- The fixed gear of a turntable: a motor on the turning part walks its pinion along it.
- Datum: the turntable's axis and the top of the fixed steel disc on which the gear lies.
- Pinion: 18 teeth, module 2, 20 degree pressure angle, 275 mm from the axis, with its teeth from 3 to 17 mm above the disc.
- Travel: 45 degrees to each side of the middle, plus 4 degrees to the stops. The teeth must still mesh there.
- The disc has M8 threads on a 470 mm circle, at 15.6 and 46.8 degrees to each side of the middle. On the same circle, at 31.2 degrees to each side, stand a round and a diamond pin with 12 mm heads.
- A bearing boss passes over the teeth, 18 mm above the disc.
- Peak torque about the axis: 80 N m.
- 10 a year, indoors, lightly greased.

A centre distance of 275 mm at module 2 needs 275 teeth in the pair, so the wheel has 257. The travel to the stops is only 98 degrees. I therefore make a 109.2 degree sector, which leaves about 5 degrees, or nearly four teeth, past each stop.

The blank is laser cut from C45, drilled and reamed, then hobbed while located on its dowel holes, so the teeth run true to the pins that place it. The gaps are cut 0.15 mm over their nominal width for backlash.

At the 257 mm pitch radius, 80 N m is 311 N. Over 13 mm of shared face, the tooth root sees about 311 / (13 × 2 × 0.47) = 25 MPa.

It is 16 mm thick, 2 mm under the boss. The inner radius of 220 mm leaves 10.5 mm of steel inside the 9 mm screw holes, and 15 mm remain between them and the tooth roots.

CAD program (CadQuery, mm):

```python
"""Toothed sector."""

import math
import cadquery as cq

CLEAR = {2: 2.4, 3: 3.4, 4: 4.5, 5: 5.5, 6: 6.6, 8: 9}  # clearance holes
FIT = 0.04
MODULE = 2
WHEEL_TEETH = 257
BACKLASH = 0.15
SECTOR_T, SECTOR_IN, SECTOR_PCD, SECTOR_SPAN = 16, 220, 470, 109.2
SECTOR_DOWEL = (12, 24)


def polar(radius, angle):
    a = math.radians(angle)
    return (radius * math.cos(a), radius * math.sin(a))


def tooth_gaps(teeth, gaps):
    """The gaps of an involute wheel, at the angles given."""
    pitch, press = MODULE * teeth / 2, math.radians(20)
    base, root, tip = pitch * math.cos(press), pitch - 1.25 * MODULE, pitch + MODULE + 0.6
    involute = lambda r: math.tan(math.acos(min(base / r, 1))) - math.acos(min(base / r, 1))
    half = lambda r: (math.pi * MODULE / 2 + BACKLASH) / (2 * pitch) - involute(pitch) + involute(r)
    start = max(base, root + 0.6)
    flank = [(r * math.cos(half(r)), r * math.sin(half(r))) for r in (start + (tip - start) * k / 4 for k in range(5))]
    other = [(x, -y) for x, y in reversed(flank)]
    foot = (root, flank[0][1] - 0.3)
    tool = (
        cq.Workplane("XY", origin=(0, 0, -1))
        .moveTo(*foot)
        .lineTo(*flank[0])
        .spline(flank[1:], includeCurrent=True)
        .lineTo(*other[0])
        .spline(other[1:], includeCurrent=True)
        .lineTo(foot[0], -foot[1])
        .close()
        .extrude(40)
        .val()
    )
    return cq.Compound.makeCompound([tool.rotate(cq.Vector(0, 0, 0), cq.Vector(0, 0, 1), a) for a in gaps])


SECTOR_BOLTS = [polar(SECTOR_PCD / 2, k * SECTOR_SPAN / 3.5) for k in (-1.5, -0.5, 0.5, 1.5)]
SECTOR_DOWELS = [polar(SECTOR_PCD / 2, side * SECTOR_SPAN / 3.5) for side in (-1, 1)]


def sector_blank():
    reach, half = MODULE * (WHEEL_TEETH / 2 + 1), SECTOR_SPAN / 2
    return (
        cq.Workplane("XY")
        .moveTo(*polar(SECTOR_IN, -half))
        .lineTo(*polar(reach, -half))
        .threePointArc((reach, 0), polar(reach, half))
        .lineTo(*polar(SECTOR_IN, half))
        .threePointArc((SECTOR_IN, 0), polar(SECTOR_IN, -half))
        .close()
    )


count = int(SECTOR_SPAN / 2 * WHEEL_TEETH / 360) + 1
sector = (
    sector_blank()
    .extrude(SECTOR_T)
    .faces(">Z")
    .workplane(origin=(0, 0, 0))
    .pushPoints(SECTOR_BOLTS)
    .hole(CLEAR[8])
    .pushPoints(SECTOR_DOWELS)
    .hole(SECTOR_DOWEL[0] + FIT / 2)
    .cut(tooth_gaps(WHEEL_TEETH, [(k + 0.5) * 360 / WHEEL_TEETH for k in range(-count, count)]))
)

result = sector
```
